Job: turn the cord's pull into the curl of a prosthetic fingertip.

The pulley turns on a 2.96 mm steel pin between two ears 9.2 mm apart; y = 0 is midway. x points to the fingertip, z to the grip side. A 1.5 mm cord arrives from the knuckle over the grip side, in the plane y = −2.8, with its centre at 4.3 mm radius. It ends in a spliced eye that needs 0.55 mm of space under whatever holds it.

The fingertip's titanium link has an eye of 5.2 mm radius with a 5.0 mm reamed bore, from y = −1.3 to 1.2. It must turn with the pulley, without play, through 80°. From y = 1.2 to 4.4 a plastic spring arbor with a 4.9 mm bore needs a seat.

The cord pulls 398 N in a grip and 638 N at overload, and is renewed yearly. Quantity: 200 a year, two per hand.

At overload 638 N × 4.3 mm = 2.7 N m must pass into the link. A press fit on a 5 mm hub is too short to trust with that, so the 5.03 mm hub only centres the link, and two 1.5 mm hardened dowels carry the torque, at 3.85 and 3.75 mm radius: about 360 N each. They are set in their 1.55 mm holes with a retaining compound that can be undone, which takes up the play.

One of these dowels also passes through the cord's eye, and there takes up to the whole 638 N: about 750 MPa in bending across the 1.6 mm groove, which a hardened dowel bears. It sits 45° below the x axis on the fingertip's side, so after 80° of curl the cord still wraps the pulley. Under it the groove dips to 2.45 mm radius for the eye, with 0.95 mm left over the bore. The other dowel sits at the back, where the cord never lies.

The piece is turned from nickel silver, which runs on the steel pin without a bush. Its rim is 10 mm across and 3.1 mm wide; a 4.8 mm tail carries the arbor. At 8.8 mm long it has 0.2 mm at each ear. It is tumbled, so that no edge cuts the cord.

The part in FreeCAD (millimetres):

```python
"""Outer pulley.

z = 0 is the rim's outer face, at y = -4.4 in the brief. z runs along the brief's y, and y points away from the grip side.
OUTER_Y, KEY_AT and EYE_PIN_AT are given in the brief's axes.
"""

import math
import FreeCAD as App
import Part
from FreeCAD import Vector

Z = Vector(0, 0, 1)
EDGE = 0.3
CABLE, CABLE_GROOVE = 1.5, 1.6  # renewed at the yearly service
EYE_GAP, RAMP_ANGLE, RAMP_SUNK = 0.55, 60, 0.05  # under the pin for an eye the groove dips, and ramps up again both ways

OUTER_CABLE_R = 4.3
OUTER_Y = -2.8
OUTER_PULLEY_D, OUTER_PULLEY_W, OUTER_RIM, HUB_D = 10, 8.8, 3.1, 5
BORE_D = 3
KEY_AT, KEY_PIN, KEY_SEAT = Vector(-3.85, 0, 0), (1.5, 5), 1.55  # a dowel keys the pulley to the tip link
EYE_PIN_AT = App.Rotation(Vector(0, 1, 0), 45).multVec(Vector(3.75, 0, 0))  # a second one passes through the cable's eye and on into the tip link


def polar(r, degrees):
    return r * math.cos(math.radians(degrees)), r * math.sin(math.radians(degrees))


def turned():
    """The rim with its cable groove, the stepped hub and the bore."""
    rim_r, bore_r = OUTER_PULLEY_D / 2, BORE_D / 2
    hub_r, end_r = (HUB_D + 0.03) / 2, (HUB_D - 0.2) / 2
    step_z = OUTER_RIM + 2.5
    groove_r = CABLE_GROOVE / 2
    groove_z = OUTER_PULLEY_W / 2 + OUTER_Y
    root_r = OUTER_CABLE_R - CABLE / 2

    low = Vector(root_r + groove_r, 0, groove_z - groove_r)
    high = Vector(root_r + groove_r, 0, groove_z + groove_r)
    edge = Part.makePolygon([
        high,
        Vector(rim_r, 0, groove_z + groove_r),
        Vector(rim_r, 0, OUTER_RIM - EDGE),
        Vector(rim_r - EDGE, 0, OUTER_RIM),
        Vector(hub_r, 0, OUTER_RIM),
        Vector(hub_r, 0, step_z - (hub_r - end_r)),
        Vector(end_r, 0, step_z),
        Vector(end_r, 0, OUTER_PULLEY_W - EDGE),
        Vector(end_r - EDGE, 0, OUTER_PULLEY_W),
        Vector(bore_r, 0, OUTER_PULLEY_W),
        Vector(bore_r, 0, 0),
        Vector(rim_r - EDGE, 0, 0),
        Vector(rim_r, 0, EDGE),
        Vector(rim_r, 0, groove_z - groove_r),
        low,
    ])
    root = Part.Arc(low, Vector(root_r, 0, groove_z), high).toShape()
    return Part.Face(Part.Wire([edge, root])).revolve(Vector(0, 0, 0), Z, 360)


def dip(root_r, pin_at):
    """A groove's floor under the pin for an eye: the points along ramp, blend, flat, blend and ramp, with the middle of each blend."""
    floor, ramp = pin_at.Length - KEY_PIN[0] / 2 - EYE_GAP, root_r - RAMP_SUNK
    out = Vector(*polar(1, RAMP_ANGLE))
    along = Vector(-out.y, out.x, 0)
    blend = (floor - ramp * out.x) / (1 - out.x)
    centre = out * (ramp - blend)
    half = [out * ramp + along * ramp, out * ramp, centre + Vector(*polar(blend, RAMP_ANGLE / 2)), centre + Vector(blend, 0, 0)]
    turn = App.Rotation(Z, math.degrees(math.atan2(-pin_at.z, pin_at.x)))
    return [turn.multVec(p) for p in half + [Vector(p.x, -p.y, 0) for p in reversed(half)]]


holes = [Part.makeCylinder(KEY_SEAT / 2, 3.4, Vector(at.x, -at.z, 0)) for at in (KEY_AT, EYE_PIN_AT)]

a, b, bc, c, d, de, e, f = dip(OUTER_CABLE_R - CABLE / 2, EYE_PIN_AT)
wire = Part.Wire([
    Part.makePolygon([e, f, f * 2, d * 3, c * 3, a * 2, a, b]),
    Part.Arc(b, bc, c).toShape(),
    Part.LineSegment(c, d).toShape(),
    Part.Arc(d, de, e).toShape(),
])
eye_room = Part.Face(wire).extrude(Z * CABLE_GROOVE)
eye_room.translate(Z * (OUTER_PULLEY_W / 2 + OUTER_Y - CABLE_GROOVE / 2))

result = turned()
for tool in holes + [eye_room]:
    result = result.cut(tool)
result = result.removeSplitter()
Part.show(result)
```
